- Upper end of a robot's thigh, turned about the hip to set the leg and then clamped. It never moves in use.
- Datum: hip axis.
- Inner side: a fixed drum with a flat face 128 mm across and a spigot 99.9 mm in diameter, 43.6 mm long.
- Outer side: a cap, 120 mm across, pulled toward the drum by eight M6 screws of about 8 kN each. All their force must go through this part.
- Adjustment: 6° each way from the middle. A 5 mm pin stands 5 mm out of the drum's face, 57 mm from the axis on the thigh's side, and has to end it.
- Thigh: a collar bears on it 78 mm from the axis, with four M6 screws on 48 mm across the leg and 28 mm along the hip axis. They reach in 12 mm.
- Load: the leg's weight, 35 N m about the axis.
- On show indoors. Twenty needed a year.

A clamped joint needs two flat, parallel faces and a close bore. I mill it from a block of 6061-T6, which is light, takes threads and polishes well for a visible joint.

The part is 44 mm thick, 0.4 mm more than the spigot, so the cap bears on it and not on the drum. A 128 mm disc with a 100 mm bore leaves a ring 14 mm wide. The cap presses on it between radii of 50 and 60 mm. One face alone holds 64,000 N × 0.15 × 0.055 m = 528 N m, fifteen times the leg's weight.

The pin runs in an arc slot 6 mm wide and 6 mm deep. Its path spans 5.5° each way, and the pin's play brings that to 6°.

A neck 66 mm wide runs out to the collar, with 12 mm fillets where it leaves the disc. Its four M6 threads are 14 mm deep. The leg's moment pulls two of them with 35 / 0.048 / 2 = 365 N each.

The part in CadQuery (millimetres):

```python
"""Hip eye."""

import math
import cadquery as cq

LEAD_IN = 0.3
PITCH = {2: 0.4, 3: 0.5, 4: 0.7, 5: 0.8, 6: 1, 8: 1.25, 10: 1.5}  # ISO 261 coarse
LEG_BOLTS = (48, 28)
LEG_SWING, STOP_PIN, STOP_SLOT, STOP_DEEP = 6, 5, 6, 6  # each way; a pin in an arc slot ends it
HIP_D = 128
HIP_BORE = 100
HIP_T = 44
HIP_NECK = 78
HIP_STOP_R = 57
LINK_W, LINK_FILLET = 66, 12


def link_plate(diameter, neck, thickness):
    """A joint's disc with its neck along x."""
    return (
        cq.Workplane("XY")
        .circle(diameter / 2)
        .extrude(thickness)
        .union(cq.Workplane("XY").box(neck, LINK_W, thickness, centered=(False, True, False)))
        .edges("|Z")
        .edges("<X")
        .fillet(LINK_FILLET)
    )


def seat_bore(body, diameter):
    """A through bore with a lead-in at each end."""
    return (
        body.faces(">Z")
        .workplane(origin=(0, 0, 0))
        .hole(diameter)
        .edges(cq.selectors.RadiusNthSelector(1))
        .chamfer(LEAD_IN)
    )


def tap(body, thread, depth):
    """Blind threads for the limb's collar; the core hole goes three pitches deeper."""
    core = round(thread - PITCH[thread] + 0.01, 1)
    return (
        body.faces(">X")
        .workplane(origin=(HIP_NECK, 0, HIP_T / 2))
        .rarray(*LEG_BOLTS, 2, 2)
        .cboreHole(core, thread, depth, depth + 3 * PITCH[thread])
    )


def stop_slot(radius, depth):
    """The arc in which a joint's stop pin swings."""
    swing = math.radians(LEG_SWING) - (STOP_SLOT - STOP_PIN) / 2 / radius
    inner, outer = radius - STOP_SLOT / 2, radius + STOP_SLOT / 2
    c, s = math.cos(swing), math.sin(swing)
    return (
        cq.Workplane("XY")
        .moveTo(outer * c, -outer * s)
        .threePointArc((outer, 0), (outer * c, outer * s))
        .tangentArcPoint((inner * c, inner * s), relative=False)
        .threePointArc((inner, 0), (inner * c, -inner * s))
        .tangentArcPoint((outer * c, -outer * s), relative=False)
        .close()
        .extrude(depth)
    )


eye = link_plate(HIP_D, HIP_NECK, HIP_T)
eye = seat_bore(eye, HIP_BORE)
eye = tap(eye, 6, 14)
eye = eye.cut(stop_slot(HIP_STOP_R, STOP_DEEP))

result = eye
```
